Planets in a small gearhead run on overhung pins and need something at their free end to stop them and their needle cages from walking off. The same part serves both stages. Datum: the plane where the planets' end play stops, z = 0, positive away from the planets.

- Three 5 mm pins, equally spaced 13.425 mm off the axis, end at z = 1.4 with a 0.3 mm chamfer.
- The next part's face is nominally at z = 1.7, but can drift to z = 2.1 as the stages use up their end play.
- A sun gear with 14.08 mm tips passes through the middle, and must pass during assembly too.
- The surrounding ring's tooth tips are 40 mm across.
- It turns with the pins, in grease, and carries only light side thrust.
- 12,000 a year.

The plate must stay on its pins with nothing fixing it there. Thickness settles that. With the next part at its furthest, 2.1 mm, a 1.5 mm plate can slide back 0.6 mm and still sits on 0.8 mm of pin, 0.5 mm of it at full diameter. A 0.6 mm plate could slide 1.5 mm and drop off the 1.4 mm ends.

It is a flat ring, 39 mm outside to clear the ring gear's teeth by 0.5 mm, with a 15 mm bore that lets the sun through. Three 5.1 mm holes slip over the pins. The webs beside them are about 3.4 mm, more than twice the thickness, so they punch cleanly.

Spring steel is hard enough for planets and cages to rub on, and stamping gives the whole shape from strip.

The part in build123d (millimetres):

```python
"""Keeper plate. Behind the planets; thicker than all the stages' end play, so that it stays on its pins."""

from math import cos, radians, sin
from build123d import *

PLANETS = 3
PIN_CIRCLE = 26.85
CARRIER_D = 39
KEEPER_T = 1.5
THRUST_BORE = 15
THRUST_HOLE = 5.1


def polar(radius, angle):
    return radius * cos(radians(angle)), radius * sin(radians(angle))


def ring_of(circle, count, start=0):
    return [polar(circle / 2, start + 360 * k / count) for k in range(count)]


PINS = ring_of(PIN_CIRCLE, PLANETS, 180 / PLANETS)
thickness = KEEPER_T

with BuildPart() as plate:
    with BuildSketch():
        Circle(CARRIER_D / 2)
        Circle(THRUST_BORE / 2, mode=Mode.SUBTRACT)
        with Locations(PINS):
            Circle(THRUST_HOLE / 2, mode=Mode.SUBTRACT)
    extrude(amount=thickness)

result = plate.part
```
